- Holds a servo gearbox and slides it, so that springs keep its pinion in a rack. 60 a year.
- Datum: the pinion's axis at the top of the carriage plate; x points away from the rack, z up.
- Two fixed shafts of 10 mm run along x at y = ±45, z = 12 mm, in bushes 12 mm outside and 12 mm long.
- Springs of 17 mm outside diameter on the shafts push toward the rack with 480 N each. They work at 27 mm length against nuts at x = 62 mm.
- A shaft support's face is at x = −37 mm. Allow 2 mm of travel toward it.
- The carriage plate has a window about the pinion's axis, 68 mm along x and 62 mm along y.
- Gearbox: 60 mm square flange, 50 mm pilot, four M5 on a 70 mm circle. Its shaft ends 48 mm below the flange face, and must end at z = −40 mm, level with the rack's underside.
- Peak tooth force: 2500 N along y, at z = −30 mm.

Two demands pull apart. The shafts need a thick plate round their bushes, while the gearbox flange must sit at z = 8 mm for the pinion to cover the rack. A flat plate of full thickness would hold the pinion 14 mm too high.

So the plate is 20 mm thick, from z = 2 to 22 mm, with a 62 mm square pocket that leaves a 6 mm floor. The flange has 1 mm of room all round, and the floor is bored for its pilot. The gap of 2 mm below lets the plate slide clear of the carriage. The gearbox's screws go in from below; their heads, 5 mm high, reach z = −3 mm and move within the carriage's window, with 2 mm of room along y and 3 mm along x at the end of the travel.

It is milled from 6061-T6, 70 x 116 mm. The bush bores are reamed right through along x, with 4 mm of metal above and below, so that both bushes on a shaft lie in line. The outer face at x = 35 mm seats the springs.

The model, in CadQuery:

```python
"""Drive plate."""

import cadquery as cq

CLEAR = {3: 3.4, 4: 4.5, 5: 5.5, 6: 6.6, 8: 9}
LEAD_IN = 0.5
DRIVE_W, DRIVE_L, DRIVE_T, DRIVE_GAP, DRIVE_FLOOR = 70, 116, 20, 2, 6
GUIDE_Y = 45
GUIDE_Z = 12
BUSH_OD = 12
GEARBOX_D = 60
RACK_GEARBOX = dict(piece="Gearbox", pilot=50, nose=18, pcd=70, collar=20, shoulder=20, shaft=16, reach=48, key=10, ratio=25)


def seat(places, d, lead=LEAD_IN):
    """A bore that fits, with a lead-in."""
    return places.cskHole(d, d + 2 * lead, 90)


GUIDES = [(s * GUIDE_Y, GUIDE_Z) for s in (-1, 1)]

top = DRIVE_GAP + DRIVE_T
pocket = cq.Sketch().rect(GEARBOX_D + 2, GEARBOX_D + 2).vertices().fillet(6.5)

plate = (
    cq.Workplane("XY", origin=(0, 0, DRIVE_GAP))
    .rect(DRIVE_W, DRIVE_L)
    .extrude(DRIVE_T)
    .edges("|Z")
    .chamfer(2)
    .copyWorkplane(cq.Workplane("XY", origin=(0, 0, top)))
    .placeSketch(pocket)
    .cutBlind(DRIVE_FLOOR - DRIVE_T)
)
plate = seat(
    plate.copyWorkplane(cq.Workplane("XY", origin=(0, 0, DRIVE_GAP + DRIVE_FLOOR))).pushPoints([(0, 0)]),
    RACK_GEARBOX["pilot"] + 0.05,
)
plate = (
    plate.copyWorkplane(cq.Workplane("XY", origin=(0, 0, top)))
    .polarArray(RACK_GEARBOX["pcd"] / 2, 45, 360, 4)
    .hole(CLEAR[5])
)
plate = seat(
    plate.copyWorkplane(cq.Workplane("YZ", origin=(DRIVE_W / 2, 0, 0))).pushPoints(GUIDES),
    BUSH_OD,
)

result = plate
```
